At the tail of a drone's pod, a plate closes the shell and holds the cruise motor. Heights are from the pod's side line. The pod ends there in an oval 29 mm to each side, 32 up and 22 down, with M3 threads at 20 mm to each side and 8 mm up and down. The motor's axis is 10 mm up. Its base takes four M3 screws, two at 8 mm to the sides and two at 9.5 mm above and below the axis, and its turning bell is 28 mm across.

Three 1.7 mm wires with a plug already fitted go back into the pod through a slit rubber grommet, which needs a 10 mm hole in 2 mm sheet. The motor must come off without cutting them. It pushes with 14 N, turns with up to 0.22 N m, and needs cooling air from the pod. Five a year.

The plate must stay flat under a warm motor, so I use aluminium 6061-T6, which also spreads the motor's heat. At 2 mm it suits the grommet directly. It is a flat profile, laser-cut to the pod's own oval and then tumbled.

The grommet's hole is centred 21.5 mm below the motor's axis. The bell's edge is at 14 mm, so even the grommet's 13.5 mm lip stays clear of it, and the wires pass outside the turning bell.

A closed hole would trap the plug. A 4 mm slit therefore runs from the hole down through the plate's edge. The wires slip out sideways one after another, and the slit grommet closes the gap again.

Four 6 mm holes between the motor's screws, on an 11 mm radius, feed air from the pod into the motor. An 8 mm hole clears its shaft end. The screw holes are 3.4 mm, for M3.

The model, in CadQuery:

```python
"""Firewall, drawn flat: y is the height from the pod's side line, and z runs forward from the motor's face."""

import math
import cadquery as cq

ALU = 2  # the plate's thickness
M3_CLEAR = 3.4
MOTOR_RELIEF = 8
MOTOR_HOLES = ((8, 0), (-8, 0), (0, 9.5), (0, -9.5))
POD_ROWS = ((-248, 2, 2, 2), (-240, 11, 7, 12), (-225, 23, 15, 22), (-200, 38, 24, 30), (-165, 51, 35, 36), (-105, 59, 49, 42),
            (-25, 60, 59, 48), (35, 60, 61, 49), (85, 59, 61, 48), (130, 57, 59, 44), (180, 49, 52, 34), (210, 40, 44, 27), (235, 29, 32, 22))  # its tail
PUSHER_Z = 10
FIREWALL_SCREWS = [(x, z) for x in (20, -20) for z in (8, -8)]
GROMMET_Z = PUSHER_Z - 21.5
GROMMET_HOLE = 10
GROMMET_SLIT = 4


def pod_ring(half, height, depth):
    """A section of the pod in twelve arcs."""
    points = [(half * math.cos(a), math.sin(a) * (height if math.sin(a) > 0 else depth)) for a in (math.tau * k / 24 for k in range(25))]
    section = cq.Workplane("XY").moveTo(*points[0])
    for k in range(0, 24, 2):
        section = section.threePointArc(points[k + 1], points[k + 2])
    return section.close()


firewall = (
    pod_ring(*POD_ROWS[-1][1:])
    .extrude(ALU)
    .center(0, PUSHER_Z)
    .circle(MOTOR_RELIEF / 2)
    .pushPoints(MOTOR_HOLES)
    .circle(M3_CLEAR / 2)
    .polarArray(11, 45, 360, 4)
    .circle(3)  # air from the pod cools the motor
    .cutThruAll()
    .center(0, -PUSHER_Z)
    .pushPoints(FIREWALL_SCREWS)
    .circle(M3_CLEAR / 2)
    .cutThruAll()
    .pushPoints([(0, GROMMET_Z)])
    .circle(GROMMET_HOLE / 2)
    .cutThruAll()
    .pushPoints([(0, GROMMET_Z - 30 / 2)])
    .rect(GROMMET_SLIT, 30)  # the motor comes off with its lead and plug
    .cutThruAll()
)

result = firewall
```
